At the top of the robot's front column, one plate ties the mast, both door drives and the head together. Positions are (sideways, forward) in mm from the robot's upright centre axis, the same left and right.

- Door shafts (104.3, 186.9), in flanged bearings 19 × 5, flange on top 1 thick.
- Gearmotors hung beneath (71.4, 172.3): 22 mm pilot, four M3 threads 6 deep on a 28 mm circle at 45 degrees. Gears run close above the plate.
- Mast below: M6 at (34, 158) and (34, 182).
- Head, on M6 screws from above: (38, 200) and (0, 168).
- M5 × 0.5 door switches (96.8, 202.2) and (109, 170.6).
- M6 door stop screws (118.6, 168.9), hit with 96 N.
- Cable grommet, 24 mm, at (0, 202).

The shell's inside is 233 mm in radius and, level with the plate's underside, 131 mm to each side at the rear and 130 mm at the front. Its sides lean outward by 25 degrees there as they rise, with 19 mm rounds where sides and front meet; a wall stands at 150 forward. 1,000 a year.

What matters here is the distance between each door shaft and its motor: √(32.9² + 14.6²) = 36 mm, which sets the gears' mesh. Laser cutting alone is too coarse for that. The outline and plain holes are cut by laser, then bearing seats and motor pilots are bored and reamed in one clamping, as a reamer alone would follow the laser's hole.

The plate is 6 mm aluminium, flat. That thickness holds the bearing's 4 mm body under its flange, gives the stop and head screws six millimetres of thread, and takes the door switches straight in tapped holes. An M3 × 10 screw leaves 4 mm for the gearbox's 6 mm threads. The motor screws are countersunk, because the gears pass close above.

The outline follows the room: 127 mm to each side, a 231 mm radius in front and a straight rear edge at 151 mm, with 5 mm corners at the rear and 15 mm corners in front. It clears the shell by 2 mm in front and the rear wall by 1 mm. The front corners are larger because of the shell's 19 mm rounds: 5 mm corners would clear these by only 0.4 mm, less than a moulding this wide may vary, and 15 mm corners leave over 1.5 mm.

CAD program (build123d, mm):

```python
"""Top plate. The robot's upright axis is x = y = 0, forward is -y, and the plate's underside is z = 0."""

import math
from build123d import *

WALL = 3
COLUMN_R, COLUMN_HALF = 236, 127
CABIN_Y = 150                                               # the wall behind the plate
DOOR_AXIS, DOOR_SWING = (104.3, -186.9), 82                 # the right door's shaft; degrees from shut to open
SLIP = 0.03
MODULE = 1
SECTOR_TEETH = 54
PINION_TEETH = 18
SECTOR_HALF = 50
MESH_ANGLE = 156
SECTOR_ANGLE = MESH_ANGLE + 6 * 360 / SECTOR_TEETH          # where the right door's gear sector points, door shut
MOTOR_PILOT = 22
MOTOR_PCD = 28
SENSOR_R = 17
SENSOR_ANGLES = (244, 74)
DOOR_STOP_R, DOOR_STOP_D = 23, 10                           # the sector meets a screw's head
BEARING_D = 19
BEARING_SEAT = BEARING_D - 0.01                             # K7; the flange locates it
HEAD_LEGS = [(-38, -200), (38, -200), (0, -168)]
NECK_GROMMET_D = 24
NECK_GROMMET_AT = (0, -202)
THIN = 2
DECK_T = 6
MAST = (80, 36)
MAST_PORTS = (34, 12)
MAST_Y = CABIN_Y + THIN + MAST[1] / 2
CLEAR = {3: 3.4, 4: 4.5, 5: 5.5, 6: 6.6}                    # ISO 273 medium
SUNK_HEAD = {3: 6.72, 4: 8.96, 6: 13.44}                    # ISO 10642
CHAMFER = 0.5
SIDES = (-1, 1)
CORNERS = [(-1, -1), (1, -1), (1, 1), (-1, 1)]


def sin(degrees):
    return math.sin(math.radians(degrees))


def cos(degrees):
    return math.cos(math.radians(degrees))


def polar(r, degrees, about=(0, 0)):
    return about[0] + r * cos(degrees), about[1] + r * sin(degrees)


def four(x, y, about=(0, 0)):
    return [(about[0] + sx * x, about[1] + sy * y) for sx, sy in CORNERS]


def facing(at, way):
    """A place whose z points along way."""
    return Plane(at, z_dir=way).location


def led_in(d, length, both_ends=False):
    """What a reamed bore and its lead-in chamfer take out, down from z = 0."""
    r, wide = d / 2, d / 2 + CHAMFER
    end = [(wide, -length), (r, CHAMFER - length)] if both_ends else [(r, -length)]
    with BuildPart() as p:
        with BuildSketch(Plane.XZ):
            Polygon((0, 0), (0, -length), *end, (r, -CHAMFER), (wide, 0), align=None)
        revolve(axis=Axis.Z)
    return p.part


DOOR_AXES = [(side * DOOR_AXIS[0], DOOR_AXIS[1]) for side in SIDES]
MAST_SCREWS = four(*MAST_PORTS, (0, -MAST_Y)) + four(*MAST_PORTS, (0, MAST_Y))


def near_door_axis(side, r, angle):
    x, y = polar(r, angle, DOOR_AXIS)
    return side * x, y


MOTOR_AT = [near_door_axis(side, MODULE * (SECTOR_TEETH + PINION_TEETH) / 2, MESH_ANGLE) for side in SIDES]
MOTOR_SCREWS = [polar(MOTOR_PCD / 2, 45 + 90 * k, at) for at in MOTOR_AT for k in range(4)]
SENSORS = [near_door_axis(side, SENSOR_R, angle) for side in SIDES for angle in SENSOR_ANGLES]
DOOR_STOPS = [near_door_axis(side, DOOR_STOP_R, SECTOR_ANGLE - SECTOR_HALF - DOOR_SWING - math.degrees(math.asin(DOOR_STOP_D / 2 / DOOR_STOP_R))) for side in SIDES]

with BuildPart() as p:
    with BuildSketch() as s:
        Circle(COLUMN_R - WALL - 2)
        with Locations((0, -CABIN_Y - 1 - 50)):
            Rectangle(2 * COLUMN_HALF, 100, mode=Mode.INTERSECT)
        fillet(s.vertices().sort_by(Axis.Y)[:2], 15)            # the front corners keep clear of the shell's 19 mm rounds
        fillet(s.vertices().sort_by(Axis.Y)[-2:], 5)
        with Locations(MAST_SCREWS[:4]):
            Circle(CLEAR[6] / 2, mode=Mode.SUBTRACT)
        with Locations(HEAD_LEGS + DOOR_STOPS):
            Circle(6 / 2, mode=Mode.SUBTRACT)
        with Locations(SENSORS):
            Circle(5 / 2, mode=Mode.SUBTRACT)
        with Locations(NECK_GROMMET_AT):
            Circle(NECK_GROMMET_D / 2, mode=Mode.SUBTRACT)
    extrude(amount=DECK_T)
    with Locations([(x, y, DECK_T) for x, y in DOOR_AXES]):
        add(led_in(BEARING_SEAT, DECK_T), mode=Mode.SUBTRACT)
    with Locations([facing((x, y, 0), (0, 0, -1)) for x, y in MOTOR_AT]):
        add(led_in(MOTOR_PILOT + SLIP, DECK_T), mode=Mode.SUBTRACT)
    with Locations([(x, y, DECK_T) for x, y in MOTOR_SCREWS]):
        CounterSinkHole(CLEAR[3] / 2, SUNK_HEAD[3] / 2, counter_sink_angle=90)

result = p.part
```
